Sheets of this shape, stacked 80 mm high, form the iron core of a ten-pole servo motor's stator.
- Housing: bore 92 mm; the core must sit at least 0.1 mm tight in it. A 3 mm pin at the top reaches 2 mm into the rim and clocks the core.
- Rotor: 50.8 mm across, with 0.6 mm of air round it.
- Twelve coils, one to a tooth, 28 turns of 1.2 mm wire in 0.2 mm liners. A coil reaches 8.8 mm to each side of its tooth's middle, and the winding needle needs 6 mm between neighbours.
- Flux up to 0.88 mWb a pole, at 250 Hz.
- Sheets must hold together before winding; the finished core is welded along one seam.
- 2.3 million a year.

Wound as a closed ring, neighbouring coils would leave the needle no way through. So the yoke is sheared between the teeth, and each cut ends in a small relief with a 0.5 mm web outside it. The web is a hinge: the core opens flat for winding, with teeth nearly 24 mm apart, and closes again. One joint is cut right through, into a groove that keeps the weld below the rim.

Teeth 8 mm wide carry at most 0.88 mWb / (8 x 80 mm2) = 1.4 T. The yoke takes half that flux, and at its narrowest, under the seam's groove, about 3.5 mm is left, so 1.6 T there. At 250 Hz, 0.35 mm sheet keeps losses moderate.

The bore is 52 mm, the rim 92.3 mm as it leaves the die, and a groove at the top takes the pin. A chain that was bent open, closed and welded is not round to a few hundredths, so the core's rim is then ground to 92.10 to 92.14 mm for its tight fit. A sheet stamped at 92.1 mm would leave nothing to grind, and its core would end less than 0.1 mm tight. The grinding also brings the webs down to 0.4 mm. A half-sheared peg at the root of each tooth clinches sheet to sheet, so every tooth holds together while the chain is bent. Stamping is the only sensible process at this number.

The model, in CadQuery:

```python
"""Stator lamination."""

import math
import cadquery as cq

SHEET = 0.35
STATOR_D = 92
SHRINK_FIT = 0.1  # at the least; with its tolerances the fit stays tight to 134 C
GRIND_STOCK = 0.1  # all round the rim; it comes off once the core is closed and welded
STATOR_BORE = 52
TEETH = 12
TOOTH_W = 8
SLOT_TOP = 28  # from the axis, along the slot's middle
SLOT_FLOOR = 40  # from the axis, along the tooth
SLOT_MOUTH = 3
JOINT = 0.02  # sheared through the yoke and pushed back flat
HINGE = (2.6, 0.7, 0.4)  # length and width of the relief that ends a joint, and the web outside it, as ground
SEAM_ANGLE = 255
SEAM_GROOVE = 2.2  # keeps the weld under the rim
PIN_GROOVE = (3.2, 2.3)
INTERLOCK_H = 0.2  # half-sheared pegs, each clinched in the pit of the next sheet
INTERLOCK_D = 2
STATOR_PEG_CIRCLE = 75  # one at the root of each tooth
LINER_T = 0.2


def slope(degrees):
    return math.tan(math.radians(degrees))


def turned(point, degrees):
    c, s = math.cos(math.radians(degrees)), math.sin(math.radians(degrees))
    return (point[0] * c - point[1] * s, point[0] * s + point[1] * c, *point[2:])


def on_circle(diameter, count, first):
    return [turned((diameter / 2, 0), first + 360 * k / count) for k in range(count)]


HALF_SLOT = 180 / TEETH


def outline(corners):
    """A sketch through corners (x, y) or (x, y, radius)."""
    points = [c[:2] for c in corners]
    sketch = cq.Sketch().polygon([*points, points[0]])
    for x, y, radius in [c for c in corners if len(c) == 3]:
        sketch = sketch.vertices(cq.selectors.NearestToPointSelector((x, y, 0))).fillet(radius).reset()
    return sketch


def flank(x):
    """Half the width of a slot that lies along x."""
    return x * slope(HALF_SLOT) - TOOTH_W / 2 / math.cos(math.radians(HALF_SLOT))


def floor_at(y):
    """Where the floor of such a slot lies, y beside its middle."""
    return SLOT_FLOOR / math.cos(math.radians(HALF_SLOT)) - abs(y) * slope(HALF_SLOT)


def slot_wall(radius):
    """Under the tooth's tip, along its flank and into the floor."""
    return [(SLOT_TOP, -flank(SLOT_TOP), radius), turned((SLOT_FLOOR, TOOTH_W / 2, radius), -HALF_SLOT)]


def slot_corners():
    half = [(STATOR_BORE / 2 - 1.5, -SLOT_MOUTH / 2), (SLOT_TOP, -SLOT_MOUTH / 2, 0.3), *slot_wall(2 * LINER_T)]
    return [*half, (floor_at(0), 0), *[(c[0], -c[1], *c[2:]) for c in reversed(half)]]


CORE_R = (STATOR_D + SHRINK_FIT) / 2
HINGE_R = CORE_R - HINGE[2] - HINGE[1] / 2
STATOR_PEGS = on_circle(STATOR_PEG_CIRCLE, TEETH, 0)


def interlocked(sheet, places):
    """A sheet with a pit under each peg."""
    pegs = (
        cq.Workplane("XY", origin=(0, 0, SHEET))
        .pushPoints(places)
        .circle(INTERLOCK_D / 2)
        .extrude(INTERLOCK_H)
    )
    return sheet.pushPoints(places).circle(INTERLOCK_D / 2).cutBlind(INTERLOCK_H).union(pegs)


joint = cq.Workplane("XY").box(HINGE_R - SLOT_FLOOR, JOINT, SHEET, centered=(False, True, False))
slot = (
    cq.Workplane("XY")
    .placeSketch(outline(slot_corners()))
    .extrude(SHEET)
    .union(joint.translate((SLOT_FLOOR, 0, 0)))
)
pin_groove = (
    cq.Workplane("XY", origin=(0, CORE_R, 0))
    .rect(PIN_GROOVE[0], 2 * PIN_GROOVE[1])
    .extrude(SHEET)
    .edges("|Z")
    .fillet(0.3)
)

flat = cq.Workplane("XY").circle(CORE_R + GRIND_STOCK).circle(STATOR_BORE / 2).extrude(SHEET)
for k in range(TEETH):
    flat = flat.cut(slot.rotate((0, 0, 0), (0, 0, 1), HALF_SLOT + 360 * k / TEETH))
flat = (
    flat.polarArray(HINGE_R, SEAM_ANGLE + 360 / TEETH, 360 / TEETH, TEETH - 1, fill=False)
    .slot2D(HINGE[0], HINGE[1], 90)
    .cutBlind(SHEET)
    .pushPoints([turned((CORE_R, 0), SEAM_ANGLE)])
    .circle(SEAM_GROOVE / 2)
    .cutBlind(SHEET)
    .cut(pin_groove)
)

result = interlocked(flat, STATOR_PEGS)
```
